This disc turns with a servomotor's shaft and is gripped between two plates when the power fails, taking up to 19 N m. It slides on a steel hub with 30 teeth of module 1, 32 mm across; measured from the front plate's friction face, rearward positive, the hub runs from −7.3 to 5.7. Linings 2 mm thick, 58 to 74 mm in diameter, are glued to both faces with 0.05 mm of glue each, and lined it must measure 7.1 mm; the front plate has a 50 mm bore with a 48 mm room in front of it down to −8.3, low inertia is wanted, and 3,000 are needed a year.

The lined thickness leaves 7.1 − 2 × 2.05 = 3 mm for the disc itself. Teeth only 3 mm long would rock on the hub and bear with about 8 MPa. A collar 7 mm long therefore reaches forward through the plate's bore; 10 mm of teeth bring the pressure down to about 2.4 MPa and keep the disc square.

The collar is 44 mm across, 2 mm clear of the narrowest room, and meets the disc in a 1.5 mm fillet. The disc ends at 74 mm, flush with the linings.

It speeds up with the rotor at every start, so it is aluminium: the 3 mm plate has about 0.25 kg cm² of inertia, against 0.7 in steel. The 7075-T6 grade is chosen for the teeth. It is turned from bar and the spline broached through, with 0.2 mm of play across each tooth so that it slides.

The part in CadQuery (millimetres):

```python
"""Brake disc. z points rearward from the disc's own front face, which lies 2.05 mm behind the front plate's friction face when the brake is shut."""

import math
import cadquery as cq

LEAD_IN = 0.5
DISC_D = 74
DISC_T = 3
DISC_COLLAR_D = 44
DISC_COLLAR_L = 7
DISC_FILLET = 1.5
SPLINE_MODULE = 1
SPLINE_TEETH = 30
SPLINE_PLAY = 0.2


def polar(radius, angle):
    return radius * math.cos(math.radians(angle)), radius * math.sin(math.radians(angle))


def tooth_flank(module, teeth, grow=0, steps=4):
    """(radius, half angle) up one involute flank, 20 degrees; grow widens the tooth all round."""
    pressure = math.radians(20)
    pitch = module * teeth / 2
    base, root, tip = pitch * math.cos(pressure), pitch - 1.25 * module, pitch + module + grow
    involute = lambda a: math.tan(a) - a
    half = lambda r: math.degrees(math.pi / (2 * teeth) + grow / pitch / 2 + involute(pressure) - involute(math.acos(min(base / r, 1))))
    low = root + (module / 2 if grow else 0)
    return [(r, half(r)) for r in (low + (tip - low) * k / steps for k in range(steps + 1))]


def gear_outline(module, teeth, grow=0):
    flank, step = tooth_flank(module, teeth, grow), 360 / teeth
    (low, low_half), (tip, _) = flank[0], flank[-1]
    gear = cq.Workplane("XY").moveTo(*polar(low, -low_half))
    for k in range(teeth):
        up = [polar(r, k * step - a) for r, a in flank]
        down = [polar(r, k * step + a) for r, a in flank[::-1]]
        gear = (
            gear.spline(up[1:], includeCurrent=True)
            .threePointArc(polar(tip, k * step), down[0])
            .spline(down[1:], includeCurrent=True)
            .threePointArc(polar(low, (k + 0.5) * step), polar(low, (k + 1) * step - low_half))
        )
    return gear.close()


collar = DISC_COLLAR_D / 2
disc = (
    cq.Workplane("XZ")
    .moveTo(0, -DISC_COLLAR_L)
    .lineTo(collar - LEAD_IN, -DISC_COLLAR_L)
    .lineTo(collar, LEAD_IN - DISC_COLLAR_L)
    .lineTo(collar, -DISC_FILLET)
    .tangentArcPoint((collar + DISC_FILLET, 0), relative=False)
    .lineTo(DISC_D / 2, 0)
    .lineTo(DISC_D / 2, DISC_T)
    .lineTo(0, DISC_T)
    .close()
    .revolve(360, (0, 0, 0), (0, 1, 0))
)

spline = gear_outline(SPLINE_MODULE, SPLINE_TEETH, grow=SPLINE_PLAY).extrude(DISC_COLLAR_L)
result = disc.cut(spline).cut(spline.translate((0, 0, -DISC_COLLAR_L)))
```
